For service, the nuts and plugs behind a console's screen and buttons are reached through an opening in the sloping back of its desk, and this part closes that opening. The opening is 600 mm wide and 290 mm high. The flat sheet around it is 2 mm thick and, measured from the opening's middle, extends 343 mm to each side, 175 mm up to a seam and 178 mm down to a bend. Only the part's own weight loads it, but it is lifted off by bare hands and must keep glass dust and fingers away from live wiring. Forty a year are wanted.

A flat plate is enough, because the console's back is flat around the opening and nothing pushes on the cover. I cut it by laser from 1.5 mm DC01 steel, with no bends. At 640 x 310 mm it weighs about 2.3 kg, which one hand can hold while the other turns the screws.

It overlaps the opening by 20 mm at the sides and 10 mm above and below. The wider side rims carry the four M4 screws, 620 mm apart across and 250 mm apart in height. Above, it stays 20 mm short of the seam, and below, 23 mm short of the bend, so it lies flat all round.

The corners have a 5 mm radius, and the edges are broken on both sides before powder coating, since people handle it without gloves.

The part in build123d (millimetres):

```python
"""Hatch."""

import math
from build123d import *

CLEAR = {3: 3.4, 4: 4.5, 5: 5.5, 6: 6.6, 8: 9, 10: 11}  # ISO 273 medium
THIN = 1.5
HATCH, HATCH_S, HATCH_RIM = (600, 290), 370, 20
X, Y, Z = Vector(1, 0, 0), Vector(0, 1, 0), Vector(0, 0, 1)
CUT = Mode.SUBTRACT


def at(origin, x=X, z=Z):
    return Location(Plane(origin, x_dir=x, z_dir=z))


def facing(points, out=Z):
    """A place at each point, with its z along out."""
    return [at(p, Y if abs(out.X) > 0.9 else X, out) for p in points]


def corners(x, y, about=(0, 0)):
    return [(about[0] + i * x, about[1] + j * y) for i in (-1, 1) for j in (-1, 1)]


def drill(d, depth, points=((0, 0, 0),), out=Z):
    """Holes into a face that looks along out."""
    with Locations(*facing(points, out)):
        Cylinder(d / 2, depth, align=(Align.CENTER, Align.CENTER, Align.MAX), mode=CUT)


def rounded(points, radii, closed=False):
    """Lines through the points, with an arc at each corner that has a radius."""
    points, edges = [Vector(p) for p in points], []
    ring = [points[-1], *points, points[0]] if closed else points
    ends = []
    for before, corner, after, r in zip(ring, ring[1:], ring[2:], radii):
        a, b = (before - corner).normalized(), (after - corner).normalized()
        half = math.radians(a.get_angle(b)) / 2
        start, end = corner + a * (r / math.tan(half)), corner + b * (r / math.tan(half))
        ends += [start, end]
        if r:
            edges.append(Edge.make_three_point_arc(start, corner + (a + b).normalized() * (r / math.sin(half) - r), end))
    ends = [ends[-1], *ends[:-1]] if closed else [points[0], *ends, points[-1]]
    return edges + [Edge.make_line(a, b) for a, b in zip(ends[::2], ends[1::2]) if (a - b).length > 1e-6]


def outline(points, radii=0):
    """A closed sketch with rounded corners."""
    with BuildSketch() as sketch:
        make_face(rounded(points, radii if isinstance(radii, (list, tuple)) else [radii] * len(points), closed=True))
    return sketch.sketch


def slab(width, height, r=0, about=(0, 0)):
    (x0, y0), _, _, (x1, y1) = corners(width / 2, height / 2, about)
    return outline([(x0, y0), (x1, y0), (x1, y1), (x0, y1)], r)


HATCH_SCREWS = corners(HATCH[0] / 2 + HATCH_RIM / 2, HATCH[1] / 2 - 20, (0, HATCH_S))

with BuildPart() as hatch:
    extrude(slab(HATCH[0] + 2 * HATCH_RIM, HATCH[1] + HATCH_RIM, 5), THIN)
    drill(CLEAR[4], THIN, [(x, s - HATCH_S, THIN) for x, s in HATCH_SCREWS])

result = hatch.part
```
